- Job: lets an air cylinder rock about a cross axis at its nose, on the hip of a walking exoskeleton.
- Cylinder: threaded nose M22 × 1.5, 22 mm long, below a 30 mm shoulder. It is held by a nut 7 mm thick and 27 mm across flats. The nose's axis crosses the rocking axis at right angles.
- Supports: two side plates with faces 38 mm apart. Each has a flanged plain bush of 8 mm bore and 5.5 mm overall length, whose 1 mm flange stands on the inner face.
- Motion: up to 22° in all, back and forth at every step.
- Load: along the cylinder at working pressure, 295 N pushing and 247 N pulling.
- Dry running, indoors, with sweat about.
- Number: four a year.

The nose needs 12 mm of part plus the 7 mm nut, 19 of its 22 mm, so the body is 12 mm thick. It starts as a 32 mm round bar with a journal turned at each end. Two milled flats then give the cylinder's shoulder and the nut their seats, and a 22.1 mm hole takes the nose.

Between the bush flanges there are 36 mm. The body is 35.8 mm long, which leaves 0.1 mm at each end. Each journal is 5.5 mm long, to fill its bush.

Half of 295 N on a journal, about 2.8 mm from its root, bends it with only 8 MPa. Wear matters more than strength, so the 7075 is hard anodised. Half of the 25 µm coat grows outward, so the journals are turned to 7.945 mm and finish at 7.97 in the 8 mm bushes.

The model, in CadQuery:

```python
"""Trunnion."""

import cadquery as cq

PLAY = 0.1
RUNNING = 0.03
LEAD = 0.4
PIN_D = 8
BUSH_L = 5.5
FLANGE_T = 1
RACE_T = 1
CAGE_T = 2
THRUST_T = 2 * RACE_T + CAGE_T
WASHERS = {4: (4.3, 9, 0.8), 5: (5.3, 10, 1), 6: (6.4, 12, 1.6), 10: (10.5, 20, 2)}  # ISO 7089: bore, outside, thickness
PLATE_T = 8
COUPLING_T = 6
PLATE_X = 176
COUPLING_X = PLATE_X + PLATE_T + THRUST_T
BUSH_GAP = FLANGE_T + PLAY
EYE_WIDTH = 14  # ISO 8139
HIP_RAM_NOSE = 22
TRUNNION_D = 32
TRUNNION_T = 12
HARD_COAT = 0.025  # half of the trunnion's hard anodising grows outward, so its journals are turned smaller by one coat
HIP_RAM_X = COUPLING_X + COUPLING_T + WASHERS[10][2] + EYE_WIDTH / 2
SOCKET_T = 2 * (HIP_RAM_X - PLATE_X - PLATE_T)
TRUNNION_L = SOCKET_T - 2 * BUSH_GAP


def turned(*profile):
    """A round body about Z, through (diameter, z)."""
    return (
        cq.Workplane("XZ")
        .polyline([(d / 2, z) for d, z in profile])
        .close()
        .revolve(360, (0, 0), (0, 1))
    )


def trunnion_blank():
    half, d, end = TRUNNION_L / 2, PIN_D - RUNNING - HARD_COAT, TRUNNION_L / 2 + BUSH_L
    right = [(TRUNNION_D, half - 0.5), (TRUNNION_D - 1, half), (d, half), (d, end - LEAD), (d - 2 * LEAD, end), (0, end)]
    return turned(*[(d, -z) for d, z in reversed(right)], *right).rotate((0, 0, 0), (0, 1, 0), 90)


result = (
    trunnion_blank()
    .intersect(cq.Workplane("XY").box(TRUNNION_L + 2 * BUSH_L, TRUNNION_D, TRUNNION_T))
    .faces(">Z")
    .workplane(origin=(0, 0, 0))
    .hole(HIP_RAM_NOSE + PLAY)
)
```
